The cap closes the back of a small cable socket. Pressing it on must push four insulated cores into slotted metal forks, and afterwards a tug on the cable must not reach those joints. Sizes run forward from the housing's rear face and sideways and up from its middle.

Cores: 1.3 mm thick, 1.27 apart, upright, finally centred 1.5 forward; the group is 3.81 to one side. Ahead of them the housing has two bars, faces 1.9 forward, 2.3 to 3.1 above and below the middle. Ten forks, 1.27 apart, start 0.6 behind the rear face and lie within 0.8 of the middle height. They stand in a notch 16 wide, narrowing to 14.4, with its bed 2.8 forward.

Each side of the housing has a passage, 10.7 to 12.7 from the middle and 7 high. At 10.5 forward its inner wall steps in to 10.3.

A fan stands 10 behind, steel tabs 14.5 to each side, a floor 5.3 below. V-0 plastic, 20,000 a year.

Two latch arms hold the cap, so closing it needs no screws. Each arm is about 1.1 mm thick, and its hook, 10.6 mm forward, catches behind the step. To get there it springs out by 0.4 mm, a strain of 1.5 x 1.075 x 0.4 / 10.6² = 0.6%, which PBT-GF30 V0 takes once or twice without harm. The passage leaves 0.8 mm outside the arm for this.

A grooved pad pushes the cores home. With the hooks back against their step, 1.15 mm remains between its grooves and the housing's bars for a 1.3 mm core, so the jacket stays squeezed by 0.15 mm and takes the tug. A slot 2.1 mm high clears the forks, and a ribbed comb covers the spare ones.

The body is 23.8 mm wide, 9.6 mm high and cored from below to keep the walls thin. The arms keep one profile along the mould's pull, so one slide, for the fork slot, is enough.

The part in CadQuery (millimetres):

```python
"""Socket cap."""

import cadquery as cq

DRAFT = 0.6  # degrees
FIT = 0.25  # room that outlasts the scatter of two pieces
CORNER_R = 0.5
SOCKET_H = 9.6
SOCKET_L = 17
NOTCH_HALF = 8
WAYS = 5
PITCH = 2.54
CHANNEL_Y = 10.3
CATCH = 0.4
CATCH_X = 10.5
WALL = 1.2
CELL_IN = 0.4
BED_X = 2.8
BED_H = 6.2
CAP_REAR, CAP_FRONT, CAP_HALF, ARM_H, ARM_END, ARM_TIP, TIP_Y = -4.9, -1.4, 11.9, 6.6, 12, 13.6, 11.4
COMB_W, COMB_H, COMB_RIB, SCALLOP_X, SCALLOP_D = 13.6, 3.8, 0.8, 0.2, 2.8
CORES = 4
CORE_D = 1.3
CORE_PITCH = PITCH / 2
CORE_X = 1.5
PAD_X = 1.2
HOOK_PLAY = 0.1
STRIP = 0.4
FORK_TIP = -0.6
ways = [(k - (WAYS - 1) / 2) * PITCH for k in range(WAYS)]
ribbon_y, ribbon_w = ways[0] + CORE_PITCH, CORES * CORE_PITCH

ledge, hook = CHANNEL_Y + CATCH + FIT / 2, CATCH_X + HOOK_PLAY
middle, depth = (CAP_REAR + CAP_FRONT) / 2, CAP_FRONT - CAP_REAR

cap = (
    cq.Workplane(origin=(middle, 0, 0))
    .rect(depth, 2 * CAP_HALF)
    .extrude(SOCKET_H / 2, taper=DRAFT)
    .mirror("XY", union=True)
)

# Scalloped step and two latch arms
arm = [(0, ledge), (hook, ledge), (hook, CHANNEL_Y), (ARM_END, CHANNEL_Y), (ARM_TIP, ledge),
       (ARM_TIP, TIP_Y), (ARM_END, TIP_Y), (ARM_END, CAP_HALF), (CAP_REAR, CAP_HALF)]
arms = (
    cq.Workplane()
    .polyline(arm + [(x, -y) for x, y in reversed(arm)])
    .close()
    .extrude(ARM_H / 2, taper=DRAFT)
    .mirror("XY", union=True)
)
scallops = cq.Sketch().rarray(PITCH, PITCH, 1, WAYS + 1).circle(SCALLOP_D / 2).reset().clean()
cap = cap.union(arms).cut(
    cq.Workplane(origin=(SCALLOP_X, 0, 0)).placeSketch(scallops).extrude(SOCKET_H / 2, both=True)
)

# Ribbed comb that covers the spare forks
comb = (
    cq.Sketch()
    .rect(COMB_W, COMB_H)
    .rarray(CORE_PITCH, COMB_H, 2 * WAYS + 1, 2)
    .circle(COMB_RIB / 2)
    .reset()
    .clean()
)
cap = cap.union(
    cq.Workplane("YZ", origin=(CAP_FRONT, 0, 0)).placeSketch(comb).extrude(BED_X - FIT - CAP_FRONT)
)

# A grooved pad presses the ribbon home and clamps it, with a slot for the tines
pad = cq.Workplane(origin=(CAP_FRONT, ribbon_y - ribbon_w / 2, -BED_H / 2)).box(
    PAD_X - CAP_FRONT, ribbon_w, BED_H, centered=False
)
bed = cq.Workplane(origin=(PAD_X, -NOTCH_HALF, -SOCKET_H / 2)).box(
    BED_X, NOTCH_HALF + ribbon_y + (ribbon_w + CORE_PITCH) / 2, SOCKET_H, centered=False
)
cores = cq.Sketch().rarray(CORE_PITCH, CORE_PITCH, 1, CORES).circle(CORE_D / 2).reset().clean()
grooves = cq.Workplane(origin=(CORE_X, ribbon_y, 0)).placeSketch(cores).extrude(SOCKET_H / 2, both=True)
slot = (
    cq.Workplane("YZ", origin=(FORK_TIP - FIT, 0, 0))
    .rect(COMB_W, 2 * (CELL_IN + STRIP + FIT))
    .extrude(SOCKET_L)
)
cap = cap.union(pad).cut(bed).cut(grooves).cut(slot)

# Cored from below
pocket = cq.Sketch().rect(depth - 2, 2 * (CAP_HALF - WALL)).vertices().fillet(CORNER_R).reset()
cap = cap.cut(
    cq.Workplane(origin=(middle, 0, -SOCKET_H / 2))
    .placeSketch(pocket)
    .extrude(SOCKET_H - WALL, taper=DRAFT)
)

result = cap
```
